If the vertical axis of a CNC gantry overruns, its ball nut must land softly on the screw's supports, at either end. All sizes are from the axis of the 16 mm screw. The nut's flange carries six M5 cap screws on a 38 mm circle, at 0, 45, 135, 180, 225 and 315 degrees; the housing's far end carries two, at 0 and 180. Their heads are 8.5 mm across and 5 mm high. At the end of the normal stroke 15 mm is left between these faces and the supports, which offer about 950 mm² of flat face. The room is 54 mm wide and 21 mm to each side the other way. The motor can push with 4.5 kN. One piece should fit both ends, 120 a year.

The pad has to stop 4.5 kN before a screw head touches steel, so it must be elastic and thicker than the heads. I take polyurethane of 90 Shore A and mill the outline and holes from 12 mm sheet, which needs no mould.

At 12 mm it leaves 3 mm free at the end of the stroke and stands 7 mm higher than the heads. On 950 mm² the full push gives 4.7 MPa. I estimate a squeeze of 2.3 mm, to be tested.

The outline is 52 × 40 mm with 4 mm corners. A 20 mm hole clears the screw by 2 mm all round. Six holes of 8.2 mm grip the 8.5 mm heads, so the pad is pressed on without screws or glue. At the housing's end only two of the six find a head, and the same piece serves there.

CAD program (CadQuery, mm):

```python
"""Z buffer."""

import math
import cadquery as cq

HEAD = {3: 5.5, 4: 7, 5: 8.5, 6: 10, 8: 13}
d = 16
circle, bolt = 38, 5  # DIN 69051 nut
housing_w, below, buffer_t = 52, 20, 12
NUT_ANGLES = (0, 45, 135, 180, 225, 315)
BUFFER_R = 4
BUFFER_GAP = 2
BUFFER_GRIP = 0.3

nut_holes = [(circle / 2 * math.cos(math.radians(a)), circle / 2 * math.sin(math.radians(a))) for a in NUT_ANGLES]

pad = (
    cq.Workplane("XY")
    .box(housing_w, 2 * below, buffer_t, centered=(True, True, False))
    .edges("|Z")
    .fillet(BUFFER_R)
    .faces(">Z")
    .workplane(origin=(0, 0, buffer_t))
    .hole(d + 2 * BUFFER_GAP)
    .pushPoints(nut_holes)
    .hole(HEAD[bolt] - BUFFER_GRIP)
)

result = pad
```
